Closes the service port of an outdoor lightning arrester (IP67) and carries the replaceable gas tube in a spring clip. Users open it with an ordinary screwdriver.

Datum: the port's flat seat, 11 mm across, 9 mm from the line's axis. Going in, the port is an 8.6 mm smooth bore for 1.5 mm, then M8 × 0.75 thread to 4.9 mm, where it breaks into the signal bore; nothing of yours may reach that far. A 7 × 1 mm O-ring seals in the smooth bore.

The clip has a foot 5.73 mm across and 2 mm long, to be held tight, with its end face 3.7 mm outside the seat. Its fingers reach 8.5 mm from there and spread to 5.7 mm across. Outward, stay within 17.5 mm of the line's axis.

The spring in the clip pushes out with 9.6 N, and 10 kA surges pass to the port. 50,000 a year.

The cap is a hollow screw that carries current, so it is turned from brass bar like a fitting and nickel plated.

The stem is 4.5 mm long and stops 0.4 mm short of the signal bore. Under the head, a relief 7.0 mm across and 1.4 mm long does two jobs: the thread tool runs out there, and the O-ring sits in it. In the 8.6 mm bore that leaves 0.8 mm for 1 mm of cord, a squeeze of a fifth.

The clip's foot presses into a 5.7 mm seat at the bottom of the pocket. Above it the pocket is 5.9 mm, so the fingers can spread. The wall at the relief is then 0.55 mm, enough for 9.6 N and a hand-tight thread.

The head is 10.5 mm across and 5.5 mm high, which keeps its edge 15.3 mm from the line's axis. A slot 1.5 mm wide and 1 mm deep takes the screwdriver and leaves 0.8 mm of floor.

CAD program (OpenSCAD, mm):

```openscad
// Cap. z runs inward from the slotted outer face; the port's seat lies at z = CAP_H.

$fn = 96;

EDGE = 0.3;
PORT_THREAD = 8;
CAP_D = 10.5;
CAP_H = 5.5;
STEM_L = 4.5;
CAP_RELIEF_D = 7;
CAP_RELIEF_L = 1.4;
POCKET_D = 5.9;
POCKET_L = 8.2;
SLOT_W = 1.5;
SLOT_DEPTH = 1;
FOOT_D = 5.7;
FOOT_L = 2;
CAP_L = CAP_H + STEM_L;
eps = 0.01;

// Outlines as [diameter, z]: up the outside, then down the inside
CAP_OUTSIDE = [
    [CAP_D - 2 * EDGE, 0],
    [CAP_D, EDGE],
    [CAP_D, CAP_H],
    [PORT_THREAD, CAP_H],
    [PORT_THREAD, CAP_L - (PORT_THREAD - CAP_RELIEF_D) / 2],
    [CAP_RELIEF_D, CAP_L]
];
CAP_INSIDE = [
    [POCKET_D, CAP_L],
    [POCKET_D, CAP_L - POCKET_L + FOOT_L + EDGE],
    [FOOT_D, CAP_L - POCKET_L + FOOT_L],
    [FOOT_D, CAP_L - POCKET_L],
    [0, CAP_L - POCKET_L],
    [0, 0]
];

// The section that a grooving tool takes out.
module band(d1, d2, z, width) {
    translate([d1 / 2, z])
        square([(d2 - d1) / 2, width]);
}

// An outline revolved about z, with the thread relief grooved into it.
module turned_cap() {
    rotate_extrude()
        difference() {
            polygon([for (p = concat(CAP_OUTSIDE, CAP_INSIDE)) [p[0] / 2, p[1]]]);
            band(CAP_RELIEF_D, CAP_D, CAP_H, CAP_RELIEF_L);
        }
}

module cap() {
    difference() {
        turned_cap();
        translate([-CAP_D, -SLOT_W / 2, -eps])
            cube([2 * CAP_D, SLOT_W, SLOT_DEPTH + eps]);
    }
}

cap();
```
